- The front half of a reception robot's rounded chest; it covers the works and carries only itself.
- Datum: floor and upright axis; x sideways, y to the back.
- Rear half: meets it in the plane y = 0.
- Waist: a soft ring, 149 mm outside and 138 mm inside, at 810 mm.
- Neck: a fixed round collar, 117 mm in diameter, passes through the top from 1,266 mm up.
- Screen: display and support, 332 mm wide, stand out through the front from 1,082 to 1,244 mm. A box 344 mm wide, from 1,068 to 1,264 mm, later covers that place.
- Arms: each side is open for a drop-shaped liner, up to 158 mm wide, from 856 to 1,262 mm high.
- Inside: a plate at 1,225 to 1,231 mm, with corners at (±164, -126) and (±200, -60).
- Hand pushes of 50 N. 300 a year; wiped clean.

At 300 a year, a shell almost half a metre high and wide doesn't repay an injection mould. It is vacuum-formed in ABS with a 3 mm wall, and painted.

Forming shapes the part. The sides have 1.5 degrees of draft towards the seam and the top has 3. The top edge is rounded to 8 mm, so the sheet isn't drawn thin over a sharp corner. The top is a shallow saddle of 1,200 mm radius; along its middle it falls from 1,280 mm at the seam to about 1,271 mm at the front.

A router then cuts the openings in the formed shell:
- The neck hole is 120 mm, about 1.5 mm clear of the collar.
- The screen opening is 336 × 174 mm. The shell slides on from the front over the mounted display with 2 mm at each side, and the cover box hides the edge.
- Both arm openings follow the liners' outline.

The seam edge stops 0.25 mm short of the middle plane, so two painted halves close without rubbing.

The part in CadQuery (millimetres):

```python
"""Chest front."""

import math
import cadquery as cq

SEAM = 0.25  # half the gap between two shell halves
CHEST = ((796, 72, 72, 2), (817, 77, 76, 2), (851, 104, 93, 2.1), (901, 140, 115, 2.2), (951, 168, 133, 2.3), (1000, 188, 146, 2.4), (1060, 208, 158, 2.55),
         (1140, 225, 168, 2.7), (1220, 233, 172, 2.8), (1330, 237, 175, 2.9))
CHEST_WALL, CHEST_Z0, CHEST_EDGE = 3.0, 810, 8
SADDLE_Z, SADDLE_R, SADDLE_DRAFT, SEAM_DRAFT = 1280, 1200, 3, 1.5
WELL = ((0, 1262), (42, 1249), (68, 1216), (79, 1170), (79, 1120), (71, 1050), (59, 985), (42, 921), (22, 874), (0, 856))  # half width, height
NECK_HOLE = 120
OPENING_W, OPENING_Z0, OPENING_Z1 = 336, 1078, 1252


def sin(degrees):
    return math.sin(math.radians(degrees))


def cos(degrees):
    return math.cos(math.radians(degrees))


def tan(degrees):
    return math.tan(math.radians(degrees))


def slab(x=(-900, 900), y=(-900, 900), z=(-900, 1900)):
    return cq.Workplane(origin=(x[0], y[0], z[0])).box(x[1] - x[0], y[1] - y[0], z[1] - z[0], centered=False)


def faired(rows, z):
    """The values of a table of rows at z, on a smooth curve through them."""
    k = min(max(sum(r[0] <= z for r in rows) - 1, 0), len(rows) - 2)
    rate = lambda i, j: (rows[min(i + 1, len(rows) - 1)][j] - rows[max(i - 1, 0)][j]) / (rows[min(i + 1, len(rows) - 1)][0] - rows[max(i - 1, 0)][0])
    h = rows[k + 1][0] - rows[k][0]
    t = (z - rows[k][0]) / h
    return [(1 + 2 * t) * (1 - t) ** 2 * rows[k][j] + t * (1 - t) ** 2 * h * rate(k, j) + t * t * (3 - 2 * t) * rows[k + 1][j] + t * t * (t - 1) * h * rate(k + 1, j) for j in range(1, len(rows[0]))]


def chest_point(z, angle, inset=0):
    """A point of the chest's skin, or so far under it, at a height; angle 0 is +x. The front half's draft runs on past the seam."""
    def point(z, angle):
        a, b, n = faired(CHEST, z)
        r = (abs(cos(angle)) ** n + abs(sin(angle)) ** n) ** (-1 / n)
        y = b * r * sin(angle)
        return cq.Vector((a + y * tan(SEAM_DRAFT)) * r * cos(angle), y, z)

    normal = (point(z, angle + 1) - point(z, angle - 1)).cross(point(z + 8, angle) - point(z - 8, angle)).normalized()
    return point(z, angle) - cq.Vector(normal.x, normal.y, 0) * (inset / (1 - normal.z ** 2))


def chest_body(inset=0):
    """The front side of the chest, as a solid."""
    z0, z1 = CHEST[0][0], CHEST[-1][0]
    curves = [cq.Edge.makeSpline([chest_point(z0 + (z1 - z0) * k / 21, -90 + 10 * i, inset) for i in range(-11, 12)], parameters=list(range(23))) for k in range(22)]
    wires = [cq.Wire.assembleEdges([c, cq.Edge.makeLine(c.endPoint(), c.startPoint())]) for c in curves]
    return cq.Workplane(obj=cq.Solid.makeLoft(wires))


def saddle(inset=0):
    """All that lies over the front half of the chest's top."""
    return (
        cq.Workplane("XZ", origin=(0, 300, SADDLE_R))
        .circle(SADDLE_R + inset)
        .extrude(600)
        .rotate((0, 0, 0), (1, 0, 0), SADDLE_DRAFT)
        .translate((0, 0, SADDLE_Z))
    )


def chest_half_body(inset=0):
    return (
        chest_body(inset)
        .cut(saddle(inset))
        .intersect(slab(y=(-300, 8)))
        .faces("%CYLINDER")
        .edges()
        .filter(lambda e: e.Center().y < 0)
        .fillet(CHEST_EDGE - inset)
    )


def arm_well():
    """The teardrop of the arm well on the +x side, drawn out along x."""
    steps = [0]
    for a, b in zip(WELL, WELL[1:]):
        steps.append(steps[-1] + math.dist(a, b))
    return (
        cq.Workplane("YZ", origin=(70, 0, 0))
        .spline(WELL, tangents=[(1, 0), (-1, 0)], parameters=steps, scale=False)
        .spline([(-w, z) for w, z in WELL], tangents=[(-1, 0), (1, 0)], parameters=steps, scale=False)
        .wire()
        .extrude(200)
    )


def chest_half():
    well = arm_well()
    neck = cq.Workplane(origin=(0, 0, SADDLE_Z - 20)).circle(NECK_HOLE / 2).extrude(40)
    return (
        chest_half_body()
        .intersect(slab(y=(-300, -SEAM), z=(CHEST_Z0, 1400)))
        .cut(chest_half_body(CHEST_WALL))
        .cut(well)
        .cut(well.mirror("YZ"))
        .cut(neck)
    )


opening = (
    cq.Workplane("XZ", origin=(0, -80, (OPENING_Z0 + OPENING_Z1) / 2))
    .rect(OPENING_W, OPENING_Z1 - OPENING_Z0)
    .extrude(170)
    .edges("|Y")
    .fillet(6)
)

result = chest_half().cut(opening)
```
